Needed: the barrel of a 10x eyepiece for a binocular polarizing microscope, 4,000 a year (two per instrument).

Datum z = 0 is the top of the sleeve it drops into; z points to the eye.
- Sleeve: 23.2 mm standard bore, with a notch in its top edge 2.03 mm wide and 3 mm deep. The eyepiece must lift out by hand, yet must not turn, because one of each pair carries a cross-hair.
- Dioptre ring: turns around the sleeve and moves it up and down by an M33 x 2 thread, 30.8 mm across inside. At the sleeve's lowest, the ring's top stands at z = 14.5, and the eyepiece must still go in.
- Image plane: z = -14.6. The field there is 20 mm across.
- Cross-hair glass: 21 mm across, 1.5 mm thick, with its upper face in the image plane.
- Lenses: two equal doublets, 20 mm across, crowns facing each other. The crowns rest on edges 18.5 mm across, at z = 11 and z = 15.
- A standard 2 x 3 mm dowel is available as a key.
- Reflections inside the barrel spoil contrast.
- Handled daily, often with the eye close to it.

Lens seats, field stop and fit must lie on one axis, so the barrel is turned from 6061 bar. Black anodising cuts reflections inside.

The lower part is 23.15 mm across and 20 mm long, a slip fit in the 23.2 mm bore. A reamed hole at z = -1.6 takes the dowel, which drops into the sleeve's notch and keeps the cross-hair's direction.

Between the lenses a land 4 mm long and 18.5 mm wide spaces the two crowns, so no separate spacer is needed. One doublet goes in from each end, in 20.1 mm bores.

The lower bore keeps its 20.1 mm down to z = -14.6 and then widens to 21.1 mm. That step does two jobs: its edge bounds the 20 mm field, and the cross-hair glass rests against it in the image plane. The wall beside the glass is still 1 mm.

Above the sleeve the body widens to 30 mm, with a 32 mm rim near the top to pull on. With the sleeve at its lowest, the body clears the dioptre ring's thread by 0.4 mm all round, and the rim stays 3.5 mm above the ring. The mouth flares to 26 mm at the eye.

The part in FreeCAD (millimetres):

```python
"""Eyepiece."""

import FreeCAD as App
import Part
from FreeCAD import Vector

EYE_SEAT = 23.2
KEY_PIN_D = 2
EYEPIECE_PIN_Z = -1.6
EYEPIECE_D = 32
EYEPIECE_L = 22
EYEPIECE_BARREL = 20


def section(*points):
    """Half section of a round piece, from (diameter, z) corners."""
    corners = [Vector(d / 2, 0, z) for d, z in points]
    return Part.Face(Part.makePolygon(corners + corners[:1]))


EYE_LENS_Z, RETICLE_Z, RETICLE_D = (11, 15), -14.6, 21  # the land between the two lenses, and the field stop in their focal plane

(low, high), end, seat = EYE_LENS_Z, -EYEPIECE_BARREL, RETICLE_D + 0.1
barrel = section(
    (seat, end), (EYE_SEAT - 0.6, end), (EYE_SEAT - 0.05, end + 0.3), (EYE_SEAT - 0.05, 0), (EYEPIECE_D - 4, 0),
    (EYEPIECE_D - 2, 8), (EYEPIECE_D - 2, EYEPIECE_L - 4), (EYEPIECE_D, EYEPIECE_L - 4), (EYEPIECE_D, EYEPIECE_L - 1), (EYEPIECE_D - 2, EYEPIECE_L),
    (26, EYEPIECE_L), (20.1, EYEPIECE_L - 2), (20.1, high), (18.5, high), (18.5, low), (20.1, low), (20.1, RETICLE_Z), (seat, RETICLE_Z),
).revolve(Vector(0, 0, 0), Vector(0, 0, 1), 360)

# reamed hole for the key pin, through one wall of the barrel
pin_hole = Part.makeCylinder(
    (KEY_PIN_D - 0.02) / 2, 4, Vector(EYE_SEAT / 2 + 1, 0, EYEPIECE_PIN_Z), Vector(-1, 0, 0)
)

result = barrel.cut(pin_hole)
Part.show(result)
```
